The plastic hood of a laboratory dryer, with a heavy pressure chamber in it, rests on two side rails. This is the right one. Lengths are from its front end, widths from its outer face.

- It spans 675 mm between two corner posts.
- Hood: two 4.8 mm tapping screws from below, at 192 and 662 mm, 12.5 mm in. Hood and frame may disagree by 0.9 mm.
- Port plate, 4 mm thick, on top: M4 x 8 screws at 362, 406, 512 and 612 mm, 8 mm in.
- Valve bracket, 4 mm thick, on top: M4 x 8 screws at 571 and 593 mm, 12.5 mm in.
- Drip roof, 2 mm thick, against the inner side: M4 x 6 screws at 475 and 565 mm, 14 mm below the top.
- The hood's skirt hangs 1 mm outside the outer face.
- Load: at most 490 N, half the machine's permitted weight, at mid-span.
- Alcohol may drip on it. Build 40 a year.

The rail needs a flat top for the hood and two brackets, and an upright face for the drip roof. A 25 x 25 x 4 mm angle in S235 gives both, with one leg pointing inward and one down.

An M4 hole 25 mm from mid-span lowers the section modulus to about 583 mm³. That holds only if the angle cannot bend sideways. Under a load straight down a free angle does, and its lower edge then sees an effective modulus of about 432 mm³. Counted as if the hole lay at mid-span, and with no help from the hood or brackets, 490 N gives 490 x 675 / 4 / 432 = 191 MPa, against a yield of 235 MPa. The real load is spread, so it stays lower.

The eight M4 holes are tapped straight into the 4 mm wall, nearly six turns of thread. An 8 mm screw through a 4 mm foot, or a 6 mm screw through the 2 mm roof, ends level with the far face. That matters at the roof, because the hood's skirt is only 1 mm away.

The two hood holes are 6.6 mm for a 4.8 mm screw, which gives the 0.9 mm of play each way that two welded assemblies need. The angle is sawn, drilled, welded between the posts and powder coated.

CAD program (CadQuery, mm):

```python
"""Right rail: x = 0 on its outer face, y = 0 at mid-length (front end at y = -337.5), z = 0 on its top."""

import cadquery as cq

SIDES = (-1, 1)

WIDE = {4: 5.5, 4.8: 6.6}  # holes that take up the scatter of the welded frame and hood
FRAME_X, FRAME_FRONT, FRAME_REAR, FRAME_TOP = 203, -357, 368, 812
POST = 25
FRAME_WALL = 4
POST_X = FRAME_X - POST / 2
FRAME_MID = (FRAME_FRONT + FRAME_REAR) / 2
SIDE_SPAN = FRAME_REAR - FRAME_FRONT - 2 * POST
HOOD_BLOCK_Y = (-140, 330)
INLET_Y = 52
VALVE_RAIL_Y = 250
VALVE_RAIL_SCREW_Y = [VALVE_RAIL_Y + y * 11 for y in SIDES]
PORT_PLATE_SCREWS = [(195, y) for y in (INLET_Y - 22, INLET_Y + 22, 180, 280)]
ROOF_Y, ROOF_Z = 188, 798
ROOF_SCREWS = [(ROOF_Y + y * 45, ROOF_Z) for y in SIDES]

screws = [*PORT_PLATE_SCREWS, *[(POST_X, y) for y in VALVE_RAIL_SCREW_Y]]

# An equal angle with its heel on the origin and its legs toward -x and -z
part = (
    cq.Workplane("XZ")
    .polyline([
        (0, 0),
        (-POST, 0),
        (-POST, -FRAME_WALL),
        (-FRAME_WALL, -FRAME_WALL),
        (-FRAME_WALL, -POST),
        (0, -POST),
    ])
    .close()
    .extrude(SIDE_SPAN / 2, both=True)
)

# Holes down through the top leg
part = (
    part.copyWorkplane(cq.Workplane("XY"))
    .pushPoints([(POST_X - FRAME_X, y - FRAME_MID) for y in HOOD_BLOCK_Y])
    .circle(WIDE[4.8] / 2)
    .cutBlind(-FRAME_WALL)
)
part = (
    part.copyWorkplane(cq.Workplane("XY"))
    .pushPoints([(x - FRAME_X, y - FRAME_MID) for x, y in screws])
    .circle(4 / 2)
    .cutBlind(-FRAME_WALL)
)

# Roof screws through the side leg
part = (
    part.copyWorkplane(cq.Workplane("YZ"))
    .pushPoints([(y - FRAME_MID, z - FRAME_TOP) for y, z in ROOF_SCREWS])
    .circle(4 / 2)
    .cutBlind(-FRAME_WALL)
)

result = part
```
